This foot fits the front corner of a quadcopter's right guard and, turned half round, the rear corner of the left one, so 1,600 are needed a year. The guard is a 2 mm plate falling outward at 30 degrees. Its corner measures 108 degrees with a 3 mm radius, and a window behind it has its own rounded corner 4.8 mm in from the sharp corner point. That point, on the top face, is the datum: the floor is 8 mm below it. A propeller disc of 22.5 mm radius is centred 14 mm toward the craft's middle and 29.7 mm inboard. A hard landing puts 20 N upward on one foot. Owners should be able to replace it without tools.

A foot that goes on without tools and takes knocks should be soft, so this one is moulded in TPU.

It is a round cap of 4.3 mm radius with a pocket shaped to the guard's corner, and 1 mm of skin above and below the plate. It is pushed on along the line that halves the corner. A barb 0.6 mm deep then drops from the upper skin into the window behind the corner. The barb's back slopes, so a firm pull brings the foot off again. The cap's inner side is scooped out to a 5 mm radius.

A leg 2 mm thick runs from the cap's underside to the floor, where it ends 1.6 mm wide. There 20 N gives 20 / 3.2 = 6.25 MPa, so the leg squashes a little and softens the knock. The cap stays over 2 mm outside the propeller disc.

CAD program (CadQuery, mm):

```python
"""Foot B, as it sits on the right guard's front corner.

The origin is the cap's centre on the guard's top face, with y down the slope and z square to the guard.
The guard's sharp corner point, the datum, lies at (-2.1, 2.7, 0).
"""

from math import cos, radians, sin
import cadquery as cq

GUARD_T = 2
SLOPE = 30
RIDGE_Z = 41.5
BAR_MIDDLE_S = 59.9
FOOT_CORNER = (42.3, 66.9)
FOOT_CENTRE, FOOT_R, FOOT_SKIN = (40.2, 64.2), 4.3, 1
FOOT_HOOK, FOOT_BARB, FOOT_SCALLOP_R = 4.85, 0.6, 5
FOOT_IN = 244  # a foot is pushed on along the line that halves the guard's corner
LEG_T, LEG_Y = 2, (56.2, 57.8)


def foot_hook(end):
    """From the guard's corner, in a foot's coordinates, with x the way that the corner goes out of the foot."""
    return cq.Plane(
        origin=(end * (FOOT_CORNER[0] - FOOT_CENTRE[0]), FOOT_CORNER[1] - FOOT_CENTRE[1], 0),
        xDir=(end * cos(radians(FOOT_IN)), sin(radians(FOOT_IN)), 0),
        normal=(0, 0, 1),
    )


def foot_point(y, z):
    """A place over the floor, as y and z of a foot."""
    c, s = cos(radians(SLOPE)), sin(radians(SLOPE))
    return y * c - (z - RIDGE_Z) * s - FOOT_CENTRE[1], y * s + (z - RIDGE_Z) * c


end = -1

hook = foot_hook(end)

# The cap, with its chamfered top and the cone under it
cap_bottom = -GUARD_T - FOOT_SKIN
foot = (
    cq.Workplane("XZ")
    .polyline([
        (0, FOOT_SKIN),
        (FOOT_R - 0.3, FOOT_SKIN),
        (FOOT_R, FOOT_SKIN - 0.3),
        (FOOT_R, cap_bottom),
        (1.8, cap_bottom - 1.6),
        (0, cap_bottom - 1.6),
    ])
    .close()
    .revolve(360, (0, 0), (0, 1))
)

leg = (
    cq.Workplane("YZ")
    .polyline([foot_point(y, z) for y, z in [(LEG_Y[0], 0), (LEG_Y[1], 0), (LEG_Y[1] - 0.3, 5.3), (52.7, 7.4), (52.7, 5.3)]])
    .close()
    .extrude(LEG_T / 2, both=True)
)

scallop = (
    cq.Workplane(hook)
    .center(FOOT_HOOK + 1 + FOOT_SCALLOP_R, 0)
    .circle(FOOT_SCALLOP_R)
    .extrude(8, both=True)
)

# The guard's corner, as far as the foot reaches over it
pocket = (
    cq.Workplane("XY")
    .polyline([(end * FOOT_CORNER[0], FOOT_CORNER[1]), (0, BAR_MIDDLE_S), (-54.5, 43)])
    .close()
    .extrude(-GUARD_T)
    .edges("|Z")
    .edges(">Y")
    .fillet(3)
    .translate((-end * FOOT_CENTRE[0], -FOOT_CENTRE[1], 0))
)

# The barb that drops behind the corner of the window; its back slopes, so that the foot pulls off again
barb = (
    cq.Workplane(cq.Plane(origin=hook.origin, xDir=hook.xDir, normal=hook.yDir * -1))
    .polyline([
        (FOOT_HOOK - 0.1, 0.2),
        (FOOT_HOOK + 0.15, -FOOT_BARB),
        (FOOT_HOOK + 0.35, -FOOT_BARB),
        (FOOT_HOOK + 0.95, 0),
        (FOOT_HOOK + 0.95, 0.2),
    ])
    .close()
    .extrude(0.9, both=True)
)

result = foot.union(leg).cut(scallop).cut(pocket).union(barb)
```
